Fixed steel pins carry the gears of a small servo, and three of the pin ends must slip into mouldings of glass-filled nylon. Each of these ends needs a bush that spreads the load and gives the turning gear beside it a face to run against.

- Pin: hardened steel, 2 mm across, entering up to 1.7 mm; it must slip in by hand at assembly.
- Moulding: a round boss 5.8 mm across, with room for a hole 1.6 mm deep.
- The gear's end must touch the bush and never the nylon.
- Side load up to 85 N at stall.
- Greased, dry use.
- 300,000 a year, three in each servo.

The hole needs a flared mouth, 0.37 mm deep, which carries no load. Of the pin's 1.7 mm, the first 0.2 mm lies outside the boss, where the bush stands proud. Standing directly in nylon, the pin would also lose 0.2 mm to its bevelled tip and bear on 1.7 - 0.2 - 0.37 - 0.2 = 0.93 mm. It would press with 85/(2 x 0.93) = 46 MPa, and the hole would slowly widen and spoil the gear centres. A bush 3.5 mm across, with its own bevel of 0.15 mm, bears on 1.6 - 0.37 - 0.15 = 1.08 mm. It lowers the pressure to 85/(3.5 x 1.08) = 22 MPa and still leaves 1.15 mm of boss round it.

Brass suits both jobs. It runs well against a greased steel gear, and at 300,000 a year it comes quickly off an automatic lathe. The outside has a straight knurl to grip the nylon.

The bush is 1.8 mm long in a hole 1.6 mm deep. It stands 0.2 mm proud, so the gear meets brass first.

The bore is reamed to 2.01 mm, a close slip fit on the pin. One end is countersunk to catch the pin at assembly, and the outer edges are bevelled by 0.15 mm so that the bush starts straight when pressed.

CAD program (OpenSCAD, mm):

```openscad
// Pin bush.

$fn = 96;

bush_d = 3.5;
bush_bore = 2.01;
bush_l = 1.8;
bush_edge = 0.15;

// Its straight knurl is drawn plain
module bush() {
    rotate_extrude()
        polygon([
            [bush_bore / 2, 0],
            [bush_d / 2 - bush_edge, 0],
            [bush_d / 2, bush_edge],
            [bush_d / 2, bush_l - bush_edge],
            [bush_d / 2 - bush_edge, bush_l],
            [bush_bore / 2 + bush_edge, bush_l],
            [bush_bore / 2, bush_l - bush_edge]
        ]);
}

bush();
```
